- The metal body of a driven wheel on a machinery skate. It carries a polyurethane tread and takes torque from the axle.
- Datum: the face of the axle's collar, against which the hub is clamped; distances run outward.
- Axle seat: 49.97 mm diameter, with a 0.8 mm radius at the collar and a parallel key 14 x 9 x 63 mm that stands 3.5 mm out of the shaft.
- A thrust ring clamps the hub at 70 mm.
- A fixed bearing housing, 96 mm across, begins at 71.5 mm and goes on outward.
- Tread: 120 mm bore, from 0 to 90 mm.
- Load 32 kN; torque 448 N m peak, both ways; 22.5 rpm.
- 600 pieces a year.

The tread is 20 mm wider than the hub, and a fixed housing stands in that space. So the core is dished: a recess 102 mm across and 20 deep clears the housing by 3 mm all round and leaves a rim 9 mm thick under the tread.

Its main faces are round, so it is turned from C45, and the keyway is broached right through the bore. At peak torque the key presses with 448 / 0.025 = 17.9 kN on 3.5 x 49 mm, about 104 MPa, which C45 bears.

The bore is 50 mm and slides on its seat, since the clamping and the key hold the wheel. Both bore ends have 1 mm chamfers, and the one at the collar clears the radius there. Eight 18 mm holes through the web take out 1.1 kg.

The model, in build123d:

```python
"""Wheel core. Z runs inward: z = 0 is the rim's outer end, and the face at the axle's collar lies at z = 90."""

import math
from build123d import *

LEAD = 0.5  # lead-in chamfer
WHEEL_D = 135
WHEEL_W = 90
TREAD_T = 7.5
CORE_D = WHEEL_D - 2 * TREAD_T
DISH_D, DISH_DEEP = 102, 20  # the bearing housing nests in the wheel
WEB_HOLE, WEB_PCD, WEB_HOLES = 18, 83, 8
SEAT_D = 50
WHEEL_KEY = (14, 9, 63, 5.5, 3.8)  # DIN 6885: width, height, length, depth in shaft and hub
KEYWAY_R = 0.5  # corners of a hub's keyway


def outline(corners, plane=Plane.XY):
    """A face through corners (x, y); a third number rounds that corner."""
    turning = sum(a[0] * b[1] - b[0] * a[1] for a, b in zip(corners, [*corners[1:], corners[0]]))
    with BuildSketch(plane) as face:
        Polygon(*[c[:2] for c in (corners if turning > 0 else corners[::-1])], align=None)
        for corner in corners:
            if len(corner) == 3:
                fillet(face.vertices().sort_by_distance((*corner[:2], 0))[0], corner[2])
    return face.sketch


def half_section(corners):
    """The (radius, z) section of a round piece."""
    return outline(corners, Plane.XZ)


def circle_of(pcd, count, first=0, about=(0, 0)):
    turns = [math.radians(first + 360 * k / count) for k in range(count)]
    return [(about[0] + pcd / 2 * math.cos(t), about[1] + pcd / 2 * math.sin(t)) for t in turns]


def hub_keyway(bore, key, length):
    with BuildSketch() as slot:
        RectangleRounded(bore / 2 + key[4], key[0], KEYWAY_R, align=(Align.MIN, Align.CENTER))
    extrude(slot.sketch, amount=length, mode=Mode.SUBTRACT)


def plain_core(bore_d):
    """Its rim is knurled, blasted and primed for the tread."""
    r, bore, dish = CORE_D / 2, bore_d / 2, DISH_D / 2
    with BuildPart() as core:
        revolve(half_section([(dish + LEAD, 0), (r, 0), (r, WHEEL_W), (bore + 1, WHEEL_W), (bore, WHEEL_W - 1),
                              (bore, DISH_DEEP + 1), (bore + 1, DISH_DEEP), (dish, DISH_DEEP, 0.8), (dish, LEAD)]), Axis.Z)
        with Locations(*circle_of(WEB_PCD, WEB_HOLES, 180 / WEB_HOLES)):
            Hole(WEB_HOLE / 2)
    return core.part


plain = plain_core(SEAT_D)
with BuildPart() as core:
    add(plain)
    hub_keyway(SEAT_D, WHEEL_KEY, WHEEL_W)

result = core.part
```
